We need the inboard wall of a crawler side frame for a 60 kg model excavator, 120 a year. Take the sprocket axis as datum.

The frame is a box 50 mm high inside, from 17 mm below the axis to 33 mm above; the floor lies under its walls and the top plate on them. Its floor runs from 41.5 to 395.5 mm ahead of the axis, its top plate from 38.5 to 389.5 mm. The wall also carries the travel drive behind the box. A fixed hub with a 60 mm flange sits on its track side and a 60 mm motor housing on the other. Six M3 screws on a 51.4 mm circle, the first 30° above level, clamp both. A 42 mm gearbox passes through.

The track's middle runs 16 mm from the wall's track-side face. It pulls the hub forward with up to 840 N, and the drive's torque peaks at 18 N m. Expect wet sand and gravel.

One flat plate can be both the box's wall and the drive's mount, so nothing has to be lined up between them. I laser-cut it from 4 mm stainless 304, which welds well and stands wet sand.

The outline follows the 50 mm box, with the front top corner cut back, and runs on behind it into a round end of 33 mm radius about the sprocket axis. That covers the 60 mm flanges with 3 mm to spare. The middle hole is 43 mm for the 42 mm gearbox, and six 3.4 mm holes take the screws. At 18 N m each screw carries 18 / 0.0257 / 6 = 117 N, which is little.

The weak place is the neck between box and flange, and it sets the thickness. With a 3 mm plate the track would pull 17.5 mm from the plate's middle: 840 x 17.5 / (50 x 3² / 6) = 196 MPa. The direct pull and the torque add about 20 MPa, which would bring the neck to 216 MPa, about the yield of 304 (210 MPa), and leave no margin. So the plate is 4 mm thick, with the extra millimetre on the motor housing's side. The track's pull then gives 840 x 18 / (50 x 4² / 6) = 113 MPa, and the rest brings it to 128 MPa. The housing moves over by 1 mm, and I ask the centre frame's designer to take 1 mm off the edges that are welded to that face. The neck must still be load-tested.

CAD program (FreeCAD, mm):

```python
"""Inner frame plate. The sprocket axis lies at x = 189.5 and z = 53; the front is toward -x, and z is up."""

import math

import FreeCAD as App
import Part
from FreeCAD import Vector


def polar(radius, angle, centre=(0, 0)):
    return centre[0] + radius * math.cos(math.radians(angle)), centre[1] + radius * math.sin(math.radians(angle))


def bolt_circle(radius, count, start=0, centre=(0, 0)):
    return [polar(radius, start + 360 * k / count, centre) for k in range(count)]


CLEAR = {1.6: 1.8, 2: 2.4, 2.5: 2.9, 3: 3.4, 4: 4.5, 5: 5.5}
WHEELBASE = 379
WHEEL_Z = 53
SPROCKET_X = WHEELBASE / 2
FRAME_FRONT, FRAME_REAR, FRAME_LOW, FRAME_HIGH = -206, 148, 36, 86
FRAME_WALL = 4  # at 3 the neck behind the box would reach its yield
GEARBOX_D = 42
SPINDLE_SCREWS = bolt_circle(25.7, 6, 30)
HOUSING_D = 60


def side(u, v):
    """The point (x, z) on the plate's -y face."""
    return Vector(u, -FRAME_WALL / 2, v)


def drill(shape, d, centres):
    """Holes along y, right through the plate."""
    holes = [Part.makeCylinder(d / 2, FRAME_WALL + 2, side(*c) - Vector(0, 1, 0), Vector(0, 1, 0)) for c in centres]
    return shape.cut(holes)


axis = (SPROCKET_X, WHEEL_Z)
radius = HOUSING_D / 2 + 3

# The lower edge runs from the neck as a tangent to the round end; the top edge meets it at 90 degrees.
neck = (FRAME_REAR + 4, FRAME_LOW)
du, dv = axis[0] - neck[0], axis[1] - neck[1]
low = math.degrees(math.atan2(dv, du) - math.acos(-radius / math.hypot(du, dv)))
start, middle, end = [side(*polar(radius, a, axis)) for a in (low, (low + 90) / 2, 90)]

round_end = Part.Arc(start, middle, end).toShape()
edges = Part.makePolygon([
    end,
    side(FRAME_FRONT + 6, FRAME_HIGH),
    side(FRAME_FRONT, FRAME_HIGH - 14),
    side(FRAME_FRONT, FRAME_LOW),
    side(*neck),
    start,
]).Edges
plate = Part.Face(Part.Wire([round_end] + edges)).extrude(Vector(0, FRAME_WALL, 0))

plate = drill(plate, GEARBOX_D + 1, [axis])
plate = drill(plate, CLEAR[3], [(SPROCKET_X + u, WHEEL_Z + v) for u, v in SPINDLE_SCREWS])

result = plate
Part.show(result)
```
